A servo motor sits inside a robot's forearm, with its shaft pointing out through a window in the side wall. This part hangs it there and lets the belt be fitted and tensioned.

Datum: the motor's axis at normal tension, on the wall's outer face; x toward the driven pulley, 130.5 mm away.

- Window: 74 mm (x) by 68 mm (y), centred at x = 3.
- Wall threads: M5 at (±47, ±22).
- Motor: 60 mm square, its mounting face flush with the wall's outer face; pilot 50 mm, 3 mm high; four M5 screws on a 70 mm circle, entered from inside.
- Travel: 6 mm toward the driven pulley, so that the endless belt passes the pulley's rim, and 2 mm away to tension it.
- Bosses of the cover limit the part to 38 mm either side of the x axis.
- Belt pull up to 200 N. Dry, closed room.
- Yearly need: 600.

Motor face and wall face lie in one plane, so a flat plate can bridge the window and hold both. It is laser-cut from 5 mm S235, tapped and zinc plated.

The plate is 122 × 66 mm, which covers the window's ends and stays 5 mm inside the cover's bosses. A 50.3 mm hole takes the motor's pilot. The motor's screws come from inside, so their M5 threads are in the plate, one diameter deep.

The wall screws run in four slots, 5.5 mm wide with 8 mm between end centres. The slots aren't centred on the screws: they reach 6 mm back and 2 mm forward, because fitting the belt needs more travel than tensioning it. At each plate end at least 5 mm of steel remains beyond the slot.

Four M5 screws at 6.5 N m clamp about 6.5 kN each. Friction then holds 4 × 6.5 × 0.15 = 3.9 kN against 200 N of belt pull, so no jacking screw is needed to keep the setting.

CAD program (OpenSCAD, mm):

```openscad
// J5 motor plate.

$fn = 96;

CLEARANCE_5 = 5.5;
SERVO_60_PILOT = 50;
SERVO_60_PCD = 70;
SERVO_60_M = 5;
MOTOR_PLATE_T = 5;
SLOT_TRAVEL = 4;
J5_PLATE_W = 122;
J5_PLATE_H = 66;
J5_PLATE_SLOTS = [for (x = [-47, 47], y = [-22, 22]) [x, y]];
J5_PLATE_SLACK = 6;  // the belt passes a pulley's rim from 5.1 of slack

taut = SLOT_TRAVEL / 2;
eps = 0.01;


function polar(radius, angle) = [radius * cos(angle), radius * sin(angle)];

// Evenly spaced points that straddle the x axis.
function bolt_circle(pcd, count) =
    [for (k = [0 : count - 1]) polar(pcd / 2, (k + 0.5) * 360 / count)];


module plain(d, depth) {
    translate([0, 0, -eps])
        cylinder(d = d, h = depth + 2 * eps);
}

// A rounded rectangle, extruded from the plane.
module pad(w, h, r, amount) {
    linear_extrude(amount)
        offset(r = r)
            square([w - 2 * r, h - 2 * r], center = true);
}

module motor_plate_holes() {
    plain(SERVO_60_PILOT + 0.3, MOTOR_PLATE_T);
    for (p = bolt_circle(SERVO_60_PCD, 4))
        translate(p)
            plain(SERVO_60_M, MOTOR_PLATE_T);
}

module slots(points, travel, d) {
    for (p = points)
        translate(p)
            hull()
                for (x = [-travel / 2, travel / 2])
                    translate([x, 0])
                        plain(d, MOTOR_PLATE_T);
}


difference() {
    pad(J5_PLATE_W, J5_PLATE_H, 6, MOTOR_PLATE_T);
    motor_plate_holes();
    slots([for (p = J5_PLATE_SLOTS) [p[0] + (taut - J5_PLATE_SLACK) / 2, p[1]]],
          taut + J5_PLATE_SLACK, CLEARANCE_5);
}
```
